The water tank of a window cleaning robot is moulded in copolyester as an open tray. This part closes it for good and adds to its volume.

Datum: the tray's rim plane (Z = 0, upward) and the centre of the robot's round end (X toward the end).
- Rim outline: radius 63.4 mm, cut off at X 32 and Y ±41.5, corners 4 mm; wall 2 mm. The wall's inner half is stepped down 1.2 mm.
- Over 70 mm of the end the tray bulges out to radius 66.9 as a window, open at the top.
- The cover's edge passes 1.7 mm above the rim at the window.
- Room: away from the window, the housing's inside is at radius 64.4 up to Z 3.3. Above that the cover leans in from 64.5 to 62.6 at Z 17.4, where its ceiling begins.
- Volume above the rim: at least 23 ml.
- Watertight in every attitude and after parcel drops.
- 50,000 a year.

The joint is never opened, so a weld is the surest seal. That fixes the material: copolyester, like the tray, injection moulded.

The lid is a hood 17.3 mm high. Its sides lean in by 4° to clear the cover, and the inside leans by 3.5°, which keeps the wall close to 2 mm. It adds about 26 ml above the rim.

Round the whole edge, the window's included, runs a sharp ridge 0.4 mm high and about 0.5 mm wide at its foot. Under the ultrasonic horn it melts first and flows into the rim. Inside it a tongue 0.9 mm deep drops into the tray's step. The tongue centres the lid and, except along the window, keeps melt out of the tank. It stays 0.3 mm off the step's floor, so that the ridge and not the tongue takes the horn's force.

At the end a flange 1.3 mm thick covers the window's open top and still passes under the cover's edge with 0.4 mm to spare. The ridge under it lies 3 mm outside the hood's wall, where a horn on the roof alone would hardly press it. So the horn needs a step of 16 mm, to bear on the flange as well as on the roof.

CAD program (FreeCAD, mm):

```python
"""Tank lid. It is moulded with a sharp ridge all round, which melts into the tank's rim under the ultrasonic horn.

It is drawn in the robot's axes: the rim plane is at Z 37.2, and the round end's centre at X 73.
"""

import math

import FreeCAD as App
import Part
from FreeCAD import Vector

DISC_X = 73
END_R = 67
BASE_Z = 22
SEAM_Z = 38.5
BASE_INSET = 1
SHUT_OFF = 3
WINDOW_Y = 35
TANK_SEAM_Z = 37.2
TANK_X, TANK_Y, TANK_R, TANK_TOP_Z, TANK_WALL = 105, 41.5, 63.4, 54.5, 2
TANK_CORNER_R = 4
WELD_STEP, WELD_TRAP, WELD_RIDGE = 1.2, 0.3, 0.4  # the lid's tongue stays WELD_TRAP off the step's floor
SHARP_R = 0.0002  # stands for a sharp inner corner where a loft starts

# The tank's round end meets its corner fillets at this angle, whatever the inset
TURN = math.degrees(math.asin((TANK_Y - TANK_CORNER_R) / (TANK_R - TANK_CORNER_R)))


def outline(z, *arcs):
    """A closed wire at the height z: arcs of (x, y, radius, start, end), with straight lines between them."""
    def point(x, y, r, angle):
        a = math.radians(angle)
        return Vector(x + r * math.cos(a), y + r * math.sin(a), z)

    edges = []
    for (x, y, r, start, end), following in zip(arcs, arcs[1:] + arcs[:1]):
        if r:
            edges.append(Part.Arc(point(x, y, r, start), point(x, y, r, (start + end) / 2),
                                  point(x, y, r, end)).toShape())
        p, q = point(x, y, r, end), point(*following[:4])
        if p.distanceToPoint(q) > 1e-6:
            edges.append(Part.makeLine(p, q))
    return Part.Wire(edges)


def turned(low, r_low, high, r_high):
    """A cone about the round end's centre, with its seam away from the window."""
    cone = Part.makeCone(r_low, r_high, high - low, Vector(DISC_X, 0, low))
    cone.rotate(Vector(DISC_X, 0, 0), Vector(0, 0, 1), 180)
    return cone


def drafted(inset, root, tip, draft):
    """The tank's plan drawn from the height root to the height tip; it narrows on the way."""
    narrowing = abs(tip - root) * math.tan(math.radians(draft))
    return Part.makeLoft([tank_plan(inset, root), tank_plan(inset + narrowing, tip)], True, True)


def tank_corners(inset):
    r = TANK_CORNER_R - inset
    x, y = TANK_X + TANK_CORNER_R, TANK_Y - TANK_CORNER_R
    end_x = DISC_X + (TANK_R - TANK_CORNER_R) * math.cos(math.radians(TURN))
    return [
        (end_x, y, r, TURN, 90),
        (x, y, r, 90, 180),
        (x, -y, r, 180, 270),
        (end_x, -y, r, 270, 360 - TURN),
    ]


def tank_plan(inset, z):
    return outline(z, (DISC_X, 0, TANK_R - inset, -TURN, TURN), *tank_corners(inset))


def window_r(inset, z):
    return END_R - inset - BASE_INSET * (SEAM_Z - z) / (SEAM_Z - BASE_Z)


def window_y(inset, z):
    return WINDOW_Y - inset + 0.1 - (SEAM_Z - z) * math.tan(math.radians(SHUT_OFF))


def window_bay(low, high):
    """The part of the tank that shows in the chassis's end wall, flush with it."""
    x = DISC_X + END_R - 21
    y_low, y_high = window_y(0, low), window_y(0, high)
    section = Part.makePolygon([
        Vector(x, -y_low, low),
        Vector(x, y_low, low),
        Vector(x, y_high, high),
        Vector(x, -y_high, high),
        Vector(x, -y_low, low),
    ])
    block = Part.Face(section).extrude(Vector(32, 0, 0))
    return block.common(turned(low, window_r(0, low), high, window_r(0, high)))


def weld_line(inset, narrowing, z):
    """The outline of the tank's rim with its window, drawn in by inset and then by narrowing.

    The window runs on past the round end. The narrowing goes round the inner corners in an arc.
    """
    far_x = DISC_X + END_R + 5
    y = window_y(inset, TANK_SEAM_Z)
    r = TANK_R - inset
    angle = math.degrees(math.asin(y / r))
    x = DISC_X + r * math.cos(math.radians(angle))
    return outline(
        z,
        (far_x, narrowing - y, 0, 0, 0),
        (far_x, y - narrowing, 0, 0, 0),
        (x, y, narrowing, 270, 180 + angle),
        (DISC_X, 0, r - narrowing, angle, TURN),
        *tank_corners(inset + narrowing),
        (DISC_X, 0, r - narrowing, -TURN, -angle),
        (x, -y, narrowing, 180 - angle, 90),
    )


def weld_block(inset, root, tip, draft=30):
    """The rim's outline drawn from the height root to the height tip; it narrows on the way."""
    narrowing = abs(tip - root) * math.tan(math.radians(draft))
    block = Part.makeLoft([weld_line(inset, SHARP_R, root), weld_line(inset, narrowing, tip)], True, True)
    r_root = window_r(inset, TANK_SEAM_Z)
    r_tip = r_root - narrowing
    if tip > root:
        return block.common(turned(root, r_root, tip, r_tip))
    return block.common(turned(tip, r_tip, root, r_root))


tongue = TANK_SEAM_Z - WELD_STEP + WELD_TRAP

lid = drafted(0, TANK_SEAM_Z, TANK_TOP_Z, 4)
lid = lid.fuse(window_bay(TANK_SEAM_Z, SEAM_Z)).removeSplitter()

ridge = weld_block(0.25, TANK_SEAM_Z, TANK_SEAM_Z - WELD_RIDGE)
ridge = ridge.cut(weld_block(0.5, TANK_SEAM_Z - WELD_RIDGE, TANK_SEAM_Z))
lid = lid.fuse(ridge).removeSplitter()

rim = Part.Face(tank_plan(TANK_WALL / 2 + 0.05, tongue)).extrude(Vector(0, 0, TANK_SEAM_Z - tongue))
lid = lid.fuse(rim).removeSplitter()
lid = lid.cut(drafted(TANK_WALL + 0.05, tongue, TANK_TOP_Z - TANK_WALL, 3.5))

result = lid.removeSplitter()
Part.show(result)
```
